Two open ball bushing blocks guide the foot of a hanging carrier along a round rail. This part fills the 15 mm between the carrier's back plate and the blocks' mounting faces. Measured from the rail's height at the carrier's middle, the blocks are centred 80 to each side. Each is 70 x 70 and has M8 threads on a 50 x 50 square, reached by screws from the carrier's front. The back plate also has two M8 threads, 100 to each side and 44 below the rail's height. Side ribs leave 270 mm of width. The blocks press with 750 N together, and both must stay in line with the rail. Twenty-four are needed a year, in a dry hall.

Both blocks must sit at the same depth or they bind on the rail. One plate under both, faced on both sides in 6061, settles this better than two separate packers. It is 15 thick and 268 wide, which leaves 1 mm to each rib.

Eight 9 mm holes let the blocks' M8 screws pass. If these were the only fixing, the plate would come off with the blocks, so two more 9 mm holes take screws of its own. Their 13 mm heads have to miss the blocks, which end 35 below the rail's height. At 44 they clear them by 2.5 mm. The plate therefore reaches 55 down but only 38 up. The 750 N are a small pressure on this area, so stiffness and flatness count, not strength.

The part in FreeCAD (millimetres):

```python
"""Steady pad."""

import FreeCAD as App
import Part
from FreeCAD import Vector

RIGHT = Vector(1, 0, 0)


def both(half, middle=0):
    return (middle - half, middle + half)


def grid(us, vs):
    return [(u, v) for u in us for v in vs]


CLEAR = {3: 3.4, 4: 4.5, 5: 5.5, 6: 6.6, 8: 9}
PLATE = 15
CARRIER_W = 270  # between the ribs
STEADY_Z = 252
STEADY_Y = 80
STEADY_BLOCK_BOLTS = grid(both(25), both(25))
STEADY_BOLTS = [(y + u, STEADY_Z + v) for y in both(STEADY_Y) for u, v in STEADY_BLOCK_BOLTS]
STEADY_PAD_Z, STEADY_PAD_BOLTS = (197, 290), grid(both(100), (208,))


def on_x(x, points):
    return [Vector(x, u, v) for u, v in points]


def shifted(points, du=0, dv=0):
    return [(u + du, v + dv) for u, v in points]


def block(xs, ys, zs):
    size = [abs(b - a) for a, b in (xs, ys, zs)]
    return Part.makeBox(*size, Vector(min(xs), min(ys), min(zs)))


def rounds(points, way, d, length):
    return [Part.makeCylinder(d / 2, length, p, way) for p in points]


def drilled(shape, points, way, d, depth):
    return shape.cut(rounds(points, way, d, depth))


pad = block((0, PLATE), both(CARRIER_W / 2 - 1), [z - STEADY_Z for z in STEADY_PAD_Z])
pad = drilled(pad, on_x(0, shifted(STEADY_BOLTS + STEADY_PAD_BOLTS, 0, -STEADY_Z)), RIGHT, CLEAR[8], PLATE)

result = pad
Part.show(result)
```
